Needed, 200,000 a year: the insulating hood over the contacts of a DC contactor that breaks 2,000 A at 320 V once, in nitrogen; it stands in a steel cup of 45 mm bore, and a 42 x 1.5 mm O-ring at its foot keeps out the epoxy poured over it. From foot and axis, two 8 mm studs 26.67 mm apart enter from above, with 12 mm shoulders at 20.6 mm and ends at 16.6 mm, where a 30 x 17 mm bridge meets them, its 9.1 mm central bush reaching 21.6 mm; along the bridge's sides stand two magnets, 32 long, 12 high and 4 mm thick, inner faces 10.8 mm off axis and feet at 7.6 mm, which the cup attracts before the pour. Two 1 mm coil pins, 4.6 mm apart, rise 18 mm to one side from an 8.4 x 3.4 mm tower and are soldered outside the hood, and a 2 mm gas tube stands at 7.6 mm height, 19.8 mm to the other side.

Arcs burn against the inside of this hood, and a thermoplastic would melt there. BMC is a thermoset that stands up to arcs and can be injection-moulded.

Below, the hood is round, 44.6 mm across. Above 7.6 mm two flats cut it back to ledges for the magnets, which leaves 1.5 mm of wall between them and the arcs' room. A rail and two end stops hold each magnet against the cup's pull until the resin sets.

The O-ring's seat leaves 1.2 mm to the cup, so the 1.5 mm cord is squeezed by 20 %. The seat is open to the foot and needs no slide.

Roof and flats are 1.5 mm thick, the round wall 2.2 mm, or 1.2 mm behind the O-ring. A dome makes room for the bush, and a skirt and a rib, both 1.5 mm deep, lengthen the surface between the studs.

The coil pins have a walled pocket of their own, away from the arcs. Funnels lead them into 1.1 mm holes. The gas tube gets a socket 6 mm deep over a 1.2 mm hole, so it can't drop through.

CAD program (CadQuery, mm):

```python
"""Arc chamber."""

from math import radians, tan
import cadquery as cq

DRAFT = 0.6
FIT, PLAY, KEY_PLAY = 0.1, 0.2, 0.3  # a side: small seats, large moulded ones, and where several tolerances add up
BLEND = 0.5  # moulded corners
HOUSING_FLOOR = 1.8
CONE_Y = 19.8
STUD_PITCH = 26.67
TIP_D = 8
LEAD_X = 2.3
CUP_OD = 48
CUP_T = 1.5
BOBBIN_H = 17.5
TOWER_W = 8.4
TOWER_T = 3.4
TOWER_CORNER = 1
PIN_D = 1
PIN_Y = -18
PLATE_T = 2.5
HEAD_D = 6.5
BRIDGE_W = 17
BRIDGE_PLAY = 0.8
BUSH_WALL = 1.1
FLOOR_T = 1
CHAMBER_WALL, FOOT_WALL, LEDGE_Z, ROOF_Z, DOME_H, SKIRT_H = 1.5, 1.2, 32, 45, 3.3, 1.5
GLAND_DEPTH = 1.2
GLAND_W = 2.1
MAGNET_L = 32
MAGNET_T = 4
CAGE_L, CAGE_WALL, CAGE_H = 24, 1.4, 6
TUBE_D = 2
TUBE_WALL = 0.4
SOCKET_D = 4.8
SOCKET_H = 6
PIN_BOSS_H, FUNNEL_D = 3, 2.8
CUP_R = CUP_OD / 2 - CUP_T
STACK_R = CUP_R - PLAY
GLAND_R = CUP_R - GLAND_DEPTH
SLEEVE_Z = HOUSING_FLOOR + CUP_T
BOBBIN_Z = SLEEVE_Z + FIT  # the coil's bobbin stands just clear of the cup's floor
PLATE_Z = BOBBIN_Z + BOBBIN_H
FLOOR_Z = PLATE_Z + PLATE_T
CHAMBER_Z = FLOOR_Z + FLOOR_T
WELL_R = HEAD_D / 2 + PLAY
DOME_R = WELL_R + BUSH_WALL + KEY_PLAY
FLAT_Y = BRIDGE_W / 2 + BRIDGE_PLAY + CHAMBER_WALL
SIDES = (-1, 1)
STUDS = [(side * STUD_PITCH / 2, 0) for side in SIDES]
PINS = [(side * LEAD_X, PIN_Y) for side in SIDES]


def lean(height, angle=DRAFT):
    return height * tan(radians(angle))


def turned(*points):
    """A body of revolution about z from its half section (r, z)."""
    return cq.Workplane("XZ").polyline(points).close().revolve()


def cone(bottom, top, height):
    return cq.Workplane(obj=cq.Solid.makeCone(bottom, top, height))


def rounded(width, depth, corner, x, y):
    """A rectangle with round corners, centred on (x, y)."""
    return cq.Sketch().push([(x, y)]).rect(width, depth).reset().vertices().fillet(corner)


def tower():
    """The outline of the bobbin's terminal tower, which keys pole plate, floor and chamber."""
    return rounded(TOWER_W, TOWER_T, TOWER_CORNER, 0, PIN_Y)


def tower_bay(margin):
    """The room round the tower, open to the rim."""
    y = PIN_Y + TOWER_T / 2 + margin - CUP_R / 2
    return rounded(TOWER_W + 2 * margin, CUP_R, TOWER_CORNER + margin, 0, y)


def chamber_form(radius, wall):
    """The chamber's outside, or the room inside it: round below the ledges, with two flats above."""
    ledge, roof = LEDGE_Z - CHAMBER_Z - wall, ROOF_Z - CHAMBER_Z - wall
    dome = DOME_R + CHAMBER_WALL - wall
    flat = FLAT_Y - wall
    beyond = (
        cq.Workplane("YZ")
        .polyline([(flat, ledge), (CUP_R, ledge), (CUP_R, roof), (flat - lean(roof - ledge), roof)])
        .close()
        .extrude(CUP_R, both=True)
    )
    form = cone(radius, radius - lean(roof), roof).cut(beyond).cut(beyond.mirror("XZ"))
    if wall:
        form = form.faces(">Z").edges().fillet(BLEND)
    return form.union(cone(dome, dome - lean(DOME_H), DOME_H).translate((0, 0, roof)))  # room for the bush's well


def chamber_room():
    return chamber_form(GLAND_R - FOOT_WALL, CHAMBER_WALL)


def magnet_cages():
    """A rail and two end stops keep each magnet from jumping to the iron cup before it is potted."""
    rail_y = FLAT_Y + MAGNET_T + KEY_PLAY + CAGE_WALL / 2
    stop_x = MAGNET_L / 2 + KEY_PLAY + CAGE_WALL / 2
    rails = [rounded(CAGE_L, CAGE_WALL, BLEND, 0, side * rail_y) for side in SIDES]
    stops = [
        rounded(CAGE_WALL, 2 * CHAMBER_WALL, BLEND, end * stop_x, side * (FLAT_Y + BLEND))
        for side in SIDES
        for end in SIDES
    ]
    return rails + stops


def make_arc_chamber():
    ledge, ceiling = LEDGE_Z - CHAMBER_Z, ROOF_Z - CHAMBER_Z - CHAMBER_WALL
    chamber = chamber_form(STACK_R, 0).cut(chamber_room())
    chamber = chamber.cut(
        turned((GLAND_R, 0), (CUP_R, 0), (CUP_R, GLAND_W), (GLAND_R + lean(GLAND_W), GLAND_W))
    )  # the O-ring's seat

    # walls the coil's terminals off from the arcs
    bay = cq.Workplane().placeSketch(tower_bay(KEY_PLAY + FOOT_WALL)).extrude(ledge - BLEND, taper=-DRAFT)
    bay = bay.cut(cq.Workplane().placeSketch(tower_bay(KEY_PLAY)).extrude(ledge - BLEND, taper=DRAFT))
    bay = bay.intersect(cq.Workplane().circle(GLAND_R - BLEND).extrude(ledge))
    chamber = chamber.union(bay)

    # skirt and rib part the studs
    slope = lean(SKIRT_H, 1)
    skirt_r, rib = DOME_R + CHAMBER_WALL, CHAMBER_WALL / 2
    skirt = (
        cq.Workplane("XZ")
        .polyline([(slope - rib, 0), (rib - slope, 0), (rib, SKIRT_H), (-rib, SKIRT_H)])
        .close()
        .extrude(FLAT_Y - CHAMBER_WALL / 2, both=True)
        .union(cone(skirt_r - slope, skirt_r, SKIRT_H))
        .cut(cone(DOME_R + slope, DOME_R, SKIRT_H))
    )
    chamber = chamber.union(skirt.translate((0, 0, ceiling - SKIRT_H)))

    on_ledge = cq.Workplane("XY", origin=(0, 0, ledge))
    chamber = chamber.union(on_ledge.placeSketch(*magnet_cages()).extrude(CAGE_H, taper=DRAFT))
    chamber = chamber.union(on_ledge.placeSketch(tower()).extrude(PIN_BOSS_H, taper=DRAFT))

    funnel = cone(FUNNEL_D / 2, (PIN_D + FIT) / 2, CHAMBER_WALL)
    for x, y in PINS:
        chamber = chamber.cut(funnel.translate((x, y, ledge - CHAMBER_WALL)))
    chamber = chamber.cut(cq.Workplane().pushPoints(PINS).circle((PIN_D + FIT) / 2).extrude(ROOF_Z))

    socket = cone(SOCKET_D / 2, SOCKET_D / 2 - lean(SOCKET_H), SOCKET_H)
    seat = cone((TUBE_D + FIT) / 2, (TUBE_D + FIT) / 2 + lean(SOCKET_H), SOCKET_H)
    bore = cq.Workplane("XY", origin=(0, CONE_Y, ledge - CHAMBER_WALL)).circle(TUBE_D / 2 - TUBE_WALL).extrude(CHAMBER_WALL)
    chamber = (
        chamber.union(socket.translate((0, CONE_Y, ledge)))
        .cut(seat.translate((0, CONE_Y, ledge)))
        .cut(bore)
    )

    return chamber.cut(cq.Workplane().pushPoints(STUDS).circle(TIP_D / 2 + FIT).extrude(ROOF_Z))


result = make_arc_chamber()
```
